The wire feeder of a welding robot rests on two supports on the elbow's cast shelf. They are identical, so we need 800 a year.

Each stands on a machined seat, 130 long and 22 wide; the two seats are 84 mm apart, centre to centre. From the middle of the seat, the shelf has M6 threads 27 and 55 mm to the rear. The feeder's flat floor lies on top, and the same screws go down through the floor.

Cables run to the feeder between the supports and under the floor, the thickest 14 mm, from an opening whose top is 38 mm above the seats. Keep at least 30 mm of height for them.

The feeder weighs about 8 kg and hangs out to the rear, with its centre 154 mm behind the middle of the seat. Count on three times its weight when the arm moves.

Plain flat bar does this job. A height of 34 mm would be enough for the cables, but it is not a stock width and would have to be milled, so the bar is 35 mm high. The feeder sits 1 mm higher for it, and its M6 × 55 screws still reach 12 mm into the shelf. I saw 128 mm lengths from 20 × 35 aluminium and drill two 6.6 mm holes through each in a jig. No milling is needed, because the bar's drawn faces are flat enough for the feeder's floor.

Standing on its narrow side, the bar lifts the floor 35 mm, and 84 − 20 = 64 mm stay open between the two for the cables. It fits the seat with 1 mm to spare all round.

The feeder tries to tip over the bar's rear end, 64 mm behind the middle. With 8 × 9.81 × 3 = 235 N at 90 mm beyond that edge, each bar sees about 11 N m. The front screw, 37 mm from the edge, holds this with less than 300 N, which is little for an M6.

Aluminium keeps weight off the elbow, and black paint covers the sawn ends.

The part in FreeCAD (millimetres):

```python
"""Feeder rail."""

import FreeCAD as App
import Part
from FreeCAD import Vector

CLEARANCE = {3: 3.4, 4: 4.5, 5: 5.5, 6: 6.6, 8: 9, 10: 11, 12: 13.5}
RAIL, RAIL_X, RAIL_Y = (128, 20, 35), 41, 42  # two black bars on the shelf, sawn from 20 x 35 flat bar
FEEDER_HOLES = [(x, y) for x in (68, 96) for y in (-RAIL_Y, RAIL_Y)]
RAIL_HOLES = [x - RAIL_X for x, y in FEEDER_HOLES if y > 0]

rail = Part.makeBox(*RAIL, Vector(-RAIL[0] / 2, -RAIL[1] / 2, 0))
for x in RAIL_HOLES:
    rail = rail.cut(Part.makeCylinder(CLEARANCE[6] / 2, RAIL[2] + 2, Vector(x, 0, -1)))

result = rail
Part.show(result)
```
